This is the piston for a 20 mm air cylinder bore, 6,000 a year. Measured from its front face, the rod's shoulder, 9.4 mm across its face, bears at 2.5 mm; a 6.97 mm pilot with a small O-ring goes on to 9.5 mm, and the rod's M6 tail from there on through. An 11.8 mm hub clamps the piston from behind, at 11.5 mm, with about 2.5 kN. It carries a 20 x 14 x 2.25 double-acting seal, a split guide ring of 20 x 17 x 3 that measures 19.9 mm in place, and at the front an elastic cushion. The cushion is 17 mm across and 4.5 mm high, with a 17.8 mm bead 0.9 mm high at its foot, and must stand 2 mm proud. Metal must never rub on the bore. Air gives up to 471 N in the proof test, the front stop about 880 N.

The diameter follows from the guide ring. At 19.6 mm the metal stays 0.15 mm inside the ring's surface, so nylon touches the bore first. Aluminium keeps the moving mass low, and everything but the final length is turned in one clamping.

From the front come the cushion's recess, 2.5 mm deep, the seal groove at 3.5 mm (14 mm root, 2.5 mm wide) and the guide ring's groove at 7 mm (17 mm root, 3.2 mm wide). The recess is 17 mm wide and opens to 18 mm over its last 1 mm, where the cushion's bead snaps in.

The rod's shoulder bears on the recess floor. Clamping and proof pressure together put at most 3 kN on 24 mm², or 125 MPa, under half the yield of 6061-T6. The 7 mm pilot bore has a tapered mouth, so that the O-ring slides in without being nicked.

The part in build123d (millimetres):

```python
"""Piston."""

from build123d import *

BORE = 20
EDGE = 0.3  # broken edges and lead-ins
SEAL_LEAD = 30
PILOT_D = 7
CUSHION_OD = 17
RECESS_DEPTH, UNDERCUT_D, UNDERCUT_W = 2.5, 18, 1
PISTON_D, PISTON_L = 19.6, 11.5
SEAL_GROOVE_FROM, SEAL_GROOVE_D, SEAL_GROOVE_W = 3.5, 14, 2.5
WEAR_GROOVE_FROM, WEAR_GROOVE_D, WEAR_GROOVE_W = 7, 17, 3.2
BACK = (Align.CENTER, Align.CENTER, Align.MAX)


def rims(part, *circles):
    """The round edges about z that have these (diameter, z)."""
    return [e for e in part.edges().filter_by(GeomType.CIRCLE) for d, z in circles
            if abs(2 * e.radius - d) < 1e-3 and abs(e.arc_center.Z - z) < 1e-3 and abs(e.normal().Z) > 0.99]


def half_section(*corners):
    """The sketch to revolve about z, from corners (diameter, z)."""
    with BuildSketch(Plane.XZ, mode=Mode.PRIVATE) as section:
        Polygon(*[(d / 2, z) for d, z in corners], align=None)
    return section.sketch


def groove(root_d, front, width):
    """The sketch of an outside groove."""
    return half_section((root_d, front), (2 * BORE, front), (2 * BORE, front - width), (root_d, front - width))


def cushion_recess():
    """The sketch of the undercut recess for a cushion ring, sunk from z = 0."""
    lip = UNDERCUT_W - RECESS_DEPTH
    return half_section((0, 0), (CUSHION_OD + 2 * EDGE, 0), (CUSHION_OD, -EDGE), (CUSHION_OD, lip), (UNDERCUT_D, lip), (UNDERCUT_D, -RECESS_DEPTH), (0, -RECESS_DEPTH))


with BuildPart() as piston:
    Cylinder(PISTON_D / 2, PISTON_L, align=BACK)
    revolve(cushion_recess(), axis=Axis.Z, mode=Mode.SUBTRACT)
    with Locations((0, 0, -RECESS_DEPTH)):  # the pilot's bore, with a lead-in for its O-ring
        CounterSinkHole(PILOT_D / 2, PILOT_D / 2 + EDGE, PISTON_L, 2 * SEAL_LEAD)
    chamfer(rims(piston, (PISTON_D, 0), (PISTON_D, -PISTON_L)), EDGE)
    revolve(groove(SEAL_GROOVE_D, -SEAL_GROOVE_FROM, SEAL_GROOVE_W), axis=Axis.Z, mode=Mode.SUBTRACT)
    revolve(groove(WEAR_GROOVE_D, -WEAR_GROOVE_FROM, WEAR_GROOVE_W), axis=Axis.Z, mode=Mode.SUBTRACT)

result = piston.part
```
